Needed: the standing rod of a lift cylinder, 2,000 a year. The barrel slides up and down it, and the oil reaches the piston through it.

- It joins a foot below and a piston above, whose shoulders are 1,770 mm apart. Both are steel, and their spigots will be made to suit the rod's inside.
- A cast iron gland with a 40 mm bore and a rubber wiper runs along it for 1,727 mm, about ten times a day.
- The thrust is about 30 kN in normal use, friction included, and 37 kN when the relief valve opens, at 19 MPa. Take the ends as hinged.
- About 3.6 litres of oil a minute pass each way.
- The air is damp and salty, and the rod stands bare when the lift is up.

Buckling governs such a long, slim rod. I take tube of 40 mm outside and 30 mm inside. With hinged ends it buckles at π² x 210,000 x 84,600 / 1,770² = 56 kN, 1.5 times the worst thrust. A solid bar would stand 82 kN but leave no way for the oil, and weigh more than twice the tube's 7.5 kg.

The 30 mm bore passes the oil with hardly any loss. Its wall of about 5 mm sees 58 MPa of hoop stress on average at 19 MPa, little for S355, a steel that also welds well to foot and piston.

The outside is ground centreless and hard chromed, to 39.9 mm: 0.1 mm of play in the gland, and a hard, smooth face that resists rust and spares the wiper. There are no threads, steps or cross holes, so the whole length can be ground in one pass and nothing nicks the wiper as it runs. Square ends could still cut it: the wiper, about 1 mm tighter than the rod, must be pushed over one of them when the gland goes on. So both ends have a lead-in, 2 mm long, that narrows the outside to 38.5 mm, about 0.4 mm less than the wiper's lip. It is turned and polished smooth before chroming, and the welds to foot and piston must stay within its small end.

CAD program (FreeCAD, mm):

```python
"""Rod."""

import FreeCAD as App
import Part
from FreeCAD import Vector

STROKE = 1727
BASE_T = 20
ROD_D = 39.9
ROD_BORE = 30
LEAD_IN = (38.5, 2)  # end diameter, length: eases the wiper over either end
NECK_H = 14
FOOT_H = 48
COLLAR_Z = 85
GLAND_NOSE = (47, 40)
PISTON_Z = COLLAR_Z + GLAND_NOSE[1] + STROKE
ROD_Z = BASE_T + FOOT_H

d = ROD_D
bore = ROD_BORE
length = PISTON_Z - NECK_H - ROD_Z

end, lead = LEAD_IN

# Half section, turned about the rod's axis
outline = [(bore / 2, 0), (end / 2, 0), (d / 2, lead), (d / 2, length - lead), (end / 2, length), (bore / 2, length)]
points = [Vector(x, 0, z) for x, z in outline]
section = Part.Face(Part.makePolygon(points + [points[0]]))
result = section.revolve(Vector(0, 0, 0), Vector(0, 0, 1), 360)
Part.show(result)
```
